Design the lower half of the clamp that holds a drone's arm. Two such clamps, 33 mm apart, grip each 25 mm carbon tube between two frame plates.

From the tube's axis, the lower plate's face lies 14.5 mm below. The upper half of the clamp fills the space above, up to a plate 14.5 mm over the axis. Both plates are 1.5 mm thick and 39 mm wide here, with 3.4 mm holes 15.5 mm to either side of the axis. M3 × 25 screws come down through the upper plate and upper half; M3 × 6 screws come up through the lower plate. At one of the two stations an M3 bolt also crosses the tube vertically through its axis.

A hard landing puts about 550 N on a clamp, up or down. The tube must not be crushed at a point. We use 800 a year.

About 550 N over a 25 × 7 mm seat is only 3.1 MPa, so a 7 mm thick block is enough for the tube. The threads decide the material: 6061-T6 holds M3 without inserts. The part is milled, then tapped.

The block is 38 mm wide and stops 0.3 mm short of the tube's axis. With the same gap on the upper half, the screws close on the tube before the halves meet. Under the tube 2 mm of metal remains.

One tapped hole on each side serves both screws. The upper one reaches 8.7 mm into the block and the lower one 4.5 mm, which leaves 1 mm between their tips. The clamp can therefore be screwed to the lower plate first, ready for the arm.

A 3.4 mm hole in the middle clears the cross bolt. Every seat has it, so one part fits both stations.

The part in FreeCAD (millimetres):

```python
"""Clamp seat. The tube's axis is z, and +y points down, to the lower plate."""

import FreeCAD as App
import Part
from FreeCAD import Vector

TUBE_D = 25
CLAMP_H = 14.5
CLAMP_W = 38
CLAMP_T = 7
CLAMP_GAP = 0.3
CLAMP_SCREW_Y = 15.5
CLEAR = {2: 2.4, 2.2: 2.6, 2.5: 2.9, 2.9: 3.4, 3: 3.4, 4: 4.3}  # clearance holes

screw_hole = 3

half = Part.makeBox(CLAMP_W, CLAMP_H - CLAMP_GAP, CLAMP_T, Vector(-CLAMP_W / 2, CLAMP_GAP, -CLAMP_T / 2))
half = half.makeFillet(0.5, [e for e in half.Edges if abs(e.CenterOfMass.z) < 0.001])

tube = Part.makeCylinder(TUBE_D / 2, 2 * CLAMP_T, Vector(0, 0, -CLAMP_T))
holes = [
    Part.makeCylinder(d / 2, CLAMP_H + 1, Vector(x, 0, 0), Vector(0, 1, 0))
    for d, x in ((screw_hole, CLAMP_SCREW_Y), (screw_hole, -CLAMP_SCREW_Y), (CLEAR[3], 0))
]
half = half.cut(tube)
for hole in holes:
    half = half.cut(hole)

result = half
Part.show(result)
```
